A deep-well plate on a heated shaker is kept from creeping upward by a spring clip at each end, pressing on its end wall with at least 3 N. Take as datum the point on the base's top midway between two M2.5 threads 12 mm apart along the base's edge: the edge is 6 mm behind it, the plate's wall 8.5 mm in front, and a lid closes 39 mm above. The plate's flange reaches to 6.6 mm from the datum and lies just below the base's top when seated; it must pass the clip on a straight push or pull, costing no more than 12.5 N per clip, even if it arrives 2 mm aside. The clip works at 25 to 100 °C, is wiped with ethanol, and is needed 600 times a year.

The flange projects 1.9 mm beyond the wall, so the clip must yield that far and still press afterwards. A leaf of hard 301 strip, 20 × 0.35 mm, does this in one piece: laser-cut, then bent.

From the foot an upright leg rises clear of the flange. At 12 mm it leans 32° toward the plate, up to a rounded nose about 20 mm high; above that it flares 28° outward to a tip at 33 mm. The flare guides the flange in, and the slope lets it out again.

The strip is formed 8° tighter at the knee and 4° tighter at the nose than it stands in use. The knee keeps it bent by 1.4 mm; at about 3.5 N/mm that gives 5 N. The nose holds the free tip back to 4.5 mm from the datum, so that a flange 2 mm aside, its edge at 4.6 mm, just lands inside it; with the knee alone the tip would stand at 5.4 mm and miss it.

The tight bends have a 1.4 mm inside radius, four thicknesses, which the hard strip bears. Two 2.7 mm holes keep the foot square and stop 1.6 mm short of the first bend.

CAD program (OpenSCAD, mm):

```openscad
// Clip, drawn as it stands in use; it is formed 8 degrees tighter at the knee and 4 at the nose.

$fn = 96;

SKIRT_L = 124.4;
SKIRT_DRAFT = 0.5;
RECESS_DEPTH = 3;
CLIP_T = 0.35;
CLIP_W = 20;
CLIP_H = 33;
FOOT_L = 5;
FOOT_R = 3;
TIP_CHAMFER = 2;
LEG_X = 4.5;
KNEE_Z = 12;
KNEE_ANGLE = 32;       // the slope lets the flange out under 10 N per clip; the flare catches it 2 aside
FLARE_ANGLE = 28;
NOSE_R = 5;
BEND_R = 4 * CLIP_T;   // spring strip takes no tighter bend
CLIP_X = 70.5;
CLIP_SCREW_PITCH = 12;
CLIP_HOLE = 2.7;
CLIP_BITE = 0.2;
eps = 0.01;

bend_mid = BEND_R + CLIP_T / 2;
nose_mid = NOSE_R + CLIP_T / 2;
knee_back = bend_mid * tan(KNEE_ANGLE / 2);
WALL_X = SKIRT_L / 2 - (CLIP_H / 2 + RECESS_DEPTH) * tan(SKIRT_DRAFT);
NOSE_OUT = CLIP_X - LEG_X - WALL_X + CLIP_BITE - CLIP_T / 2;
slope = (NOSE_OUT - nose_mid * (1 - cos(KNEE_ANGLE))) / sin(KNEE_ANGLE);
NOSE_Z = KNEE_Z + slope * cos(KNEE_ANGLE) + nose_mid * sin(KNEE_ANGLE);
flare_l = (CLIP_H - NOSE_Z - nose_mid * sin(FLARE_ANGLE)) / cos(FLARE_ANGLE);

nose = [LEG_X + NOSE_OUT - nose_mid, NOSE_Z];

// middle of the strip's upper end, r from the centre of the nose
function tip(r) = nose + r * [cos(FLARE_ANGLE), sin(FLARE_ANGLE)]
                       + flare_l * [-sin(FLARE_ANGLE), cos(FLARE_ANGLE)];

function arc(centre, r, from, to) =
    let (n = ceil($fn * abs(to - from) / 360))
    [for (i = [0 : n])
        let (a = from + (to - from) * i / n)
        centre + r * [cos(a), sin(a)]];

// one face of the strip, from foot to tip, d outside its middle line
function face(d) = concat(
    [[-FOOT_L, CLIP_T / 2 - d]],
    arc([LEG_X - bend_mid, CLIP_T / 2 + bend_mid], bend_mid + d, -90, 0),
    arc([LEG_X + bend_mid, KNEE_Z - knee_back], bend_mid - d, 180, 180 - KNEE_ANGLE),
    arc(nose, nose_mid + d, -KNEE_ANGLE, FLARE_ANGLE),
    [tip(nose_mid + d)]
);

module strip() {
    outer = face(CLIP_T / 2);
    inner = face(-CLIP_T / 2);
    rotate([90, 0, 0])
        linear_extrude(CLIP_W, center = true)
            polygon(concat(outer, [for (i = [len(inner) - 1 : -1 : 0]) inner[i]]));
}

module tip_corner() {
    end = tip(nose_mid);
    translate([end[0], 0, end[1]])
        rotate([0, -FLARE_ANGLE, 0])
            rotate([90, 0, 90])
                linear_extrude(CLIP_T + 2 * eps, center = true)
                    polygon([
                        [CLIP_W / 2 + eps, -TIP_CHAMFER - eps],
                        [CLIP_W / 2 + eps, eps],
                        [CLIP_W / 2 - TIP_CHAMFER - eps, eps]
                    ]);
}

module foot_corner() {
    translate([-FOOT_L, -CLIP_W / 2, -eps])
        linear_extrude(CLIP_T + 2 * eps)
            difference() {
                translate([-eps, -eps]) square(FOOT_R + eps);
                translate([FOOT_R, FOOT_R]) circle(FOOT_R);
            }
}

difference() {
    strip();
    for (side = [0, 1])
        mirror([0, side, 0]) {
            tip_corner();
            foot_corner();
            translate([0, CLIP_SCREW_PITCH / 2, -eps])
                cylinder(r = CLIP_HOLE / 2, h = CLIP_T + 2 * eps);
        }
}
```
